Each slot of a motor's stator needs insulation between the copper and the steel. The core is 344 mm long, with a 3 mm steel plate and a 0.5 mm insulating ring on each end; both stand clear of the slots.

A slot runs from radius 54.5, where it is 4.7 wide, to a round bottom at radius 68.6. The bottom's radius is 3.3, centred at 65.3, and the sides lean out at 5°. Wires are laid in from the bore, and a wedge 4.2 wide then closes the slot. Everything is dipped in varnish afterwards.

The voltage is 170 V at most. The winding runs at up to 130 °C, and every tenth of a millimetre taken here is lost to copper. With 36 slots and 2,000 motors, the need is 72,000 a year.

The liner is a strip of class F polyester, cut on a steel-rule die and folded hot over a bar to the slot's own shape. It is a U, open toward the bore, so the wires can go in after it.

I make it 0.25 thick. That takes half a millimetre from the slot's width and still gives a continuous sheet between copper and the edges of the stacked steel. Following the sides and the round bottom takes a strip about 31 mm wide.

It is 352 long, so 4 mm stands out at each end of the core. That passes the end plate and its insulating ring, 3.5 together, by half a millimetre. The wire therefore has polyester beside it until it is clear of the steel. The varnish fixes the liner in the slot.

CAD program (build123d, mm):

```python
"""Slot liner."""

from math import cos, radians, sin, tan
from build123d import *

CORE_L = 344
CORE_BORE = 107
SLOTS = 36
TOOTH_TIP = 1
SLOT_R = 3.3
SLOT_CENTRE = 65.3
SLOT_PITCH, SLOT_FOOT = 360 / SLOTS, CORE_BORE / 2 + TOOTH_TIP
LINER_T = 0.25
CUFF = 4


def slope(angle):
    return tan(radians(angle))


def polar(radius, angle):
    return radius * cos(radians(angle)), radius * sin(radians(angle))


def slot_half_width(radius, inset=0):
    """The slot's sides run parallel to its teeth."""
    return (SLOT_R - inset) / cos(radians(SLOT_PITCH / 2)) - (SLOT_CENTRE - radius) * slope(SLOT_PITCH / 2)


def slot_room(foot, inset=0):
    """A slot along x, from the radius foot to its round bottom, less an inset."""
    dx, dy = polar(SLOT_R - inset, 90 + SLOT_PITCH / 2)
    w = slot_half_width(foot, inset)
    with BuildSketch() as room:
        with BuildLine():
            Polyline((SLOT_CENTRE + dx, dy), (foot, w), (foot, -w), (SLOT_CENTRE + dx, -dy))
            ThreePointArc((SLOT_CENTRE + dx, -dy), (SLOT_CENTRE + SLOT_R - inset, 0), (SLOT_CENTRE + dx, dy))
        make_face()
    return room.sketch


LINER_L, LINER_FOOT = CORE_L + 2 * CUFF, SLOT_FOOT + 0.1

with BuildPart() as liner:
    with BuildSketch():
        add(slot_room(LINER_FOOT))
        add(slot_room(SLOT_FOOT, LINER_T), mode=Mode.SUBTRACT)
    extrude(amount=LINER_L)

result = liner.part
```
